Background: a robot arm's shoulder and elbow are each driven through a gear that must slip when overloaded, and keep its torque while slipping. The same gear serves both joints; 40,000 a year.

Heights are from the gear's inner face.
- Pinions: 10 and 16 teeth, module 1, profile shift +0.45, at 27.38 and 30.38 mm centre distance. Ratios are 4.5 and 2.81.
- A nylon cone enters from the inner face: 19.6 mm radius at height 0, narrowing at 24° to the axis, 2.3 mm high. Allow 0.5 mm of axial wear.
- Above the cone a 24.7 mm hub centres the gear.
- Steel shims, 35 mm outside and 25 mm inside, and wave washers press from the other side with 60 or 120 N. The shims rest at 4.6 mm.
- A steel guard lies at 6.9 mm.
- Slip is at 0.94 or 1.9 N m, so the teeth carry up to 84 N. The friction faces stay dry.

The gear is itself the clutch's middle plate, which keeps the joint thin. I mould it in acetal, which suits both the teeth and dry rubbing on nylon and steel.

Forty-five teeth of module 1 give both ratios. They are shifted inwards by 0.45 modules to match the pinions, so the 10-tooth pinion can have full roots.

On the inner face a 24° conical recess fits the nylon cone. It is 2.8 mm deep for a cone 2.3 mm high, so the gear can settle by 0.5 mm as the faces wear. Its mouth leaves about 1.2 mm of rim under the tooth roots.

A 35.2 mm recess on the other side takes the shims and washers. Between the two recesses lies a 1.8 mm web that carries the spring load. The washers lie mostly within the gear's own width.

The bore is 24.9 mm, free on the hub, so the cone seats the gear and the hub only guides it. The gear is 6.2 mm wide, which leaves 0.7 mm to the guard.

The model, in CadQuery:

```python
"""Clutch gear."""

import math
import cadquery as cq

PLAY = 0.2
MODULE = 1
CLUTCH_TEETH = 45
GEAR_W = 6.5
SHIFT = 0.45
ROOT_R, FLARE_R = 0.45, 1.5  # in modules: the fillet at a tooth's root, and the blend from a wheel's flank into its flare
SPACER_R, SPACER_T, CONE_ANGLE, CONE_WEAR, CLUTCH_WEB = 19.6, 2.3, 24, 0.5, 1.8
HUB_R = 12.35
SHIM_D = 35


def polar(radius, angle):
    return radius * math.cos(math.radians(angle)), radius * math.sin(math.radians(angle))


def teeth(module, count, shift):
    """A 20 degree involute spur gear with a tooth on the x axis. The teeth, of negative shift, flare below their working flanks and have filleted roots."""
    pressure, pitch = math.radians(20), module * count / 2
    base, root = pitch * math.cos(pressure), pitch - module * (1.25 - shift)
    tip = pitch + module * (shift + 1)

    def half(radius):
        roll = math.acos(min(base / radius, 1))
        return math.degrees((math.pi / 2 + 2 * shift * math.tan(pressure) - 0.08) / count + math.tan(pressure) - pressure - math.tan(roll) + roll)

    low = root + 0.65 * module
    foot = 180 / count - math.degrees(0.28 * module / root)
    mid = 0.6 * low + 0.4 * tip

    outline = cq.Workplane("XY").moveTo(*polar(tip, -half(tip)))
    for k in range(count):
        middle, following = 360 * k / count, 360 * (k + 1) / count
        outline = (
            outline.lineTo(*polar(tip, middle + half(tip)))
            .threePointArc(polar(mid, middle + half(mid)), polar(low, middle + half(low)))
            .lineTo(*polar(root, middle + foot))
            .lineTo(*polar(root, following - foot))
            .lineTo(*polar(low, following - half(low)))
            .threePointArc(polar(mid, following - half(mid)), polar(tip, following - half(tip)))
        )
    face = cq.Face.makeFromWires(outline.close().val())
    for radius, blend in ((low, FLARE_R * module), (root, ROOT_R * module)):
        face = face.fillet2D(blend, [v for v in face.Vertices() if math.isclose(math.hypot(v.X, v.Y), radius)])
    return face


def lean(depth, draft):
    return abs(depth) * math.tan(math.radians(draft))


CONE_SEAT = SPACER_T + CONE_WEAR
SHIM_Z = CONE_SEAT + CLUTCH_WEB

width = GEAR_W - 0.3
hub_r = HUB_R + PLAY / 2
shim_r = (SHIM_D + PLAY) / 2

# the cone seat below the web, the hub's hole through it and the shim's recess above
bore = (
    cq.Workplane("XZ")
    .polyline(
        [
            (0, 0),
            (SPACER_R, 0),
            (SPACER_R - lean(CONE_SEAT, CONE_ANGLE), CONE_SEAT),
            (hub_r, CONE_SEAT),
            (hub_r, SHIM_Z),
            (shim_r, SHIM_Z),
            (shim_r + lean(width - SHIM_Z, 0.6), width),
            (0, width),
        ]
    )
    .close()
    .revolve(360, (0, 0, 0), (0, 1, 0))
)

gear = cq.Workplane("XY").newObject([teeth(MODULE, CLUTCH_TEETH, -SHIFT)]).extrude(width).cut(bore)

result = gear
```
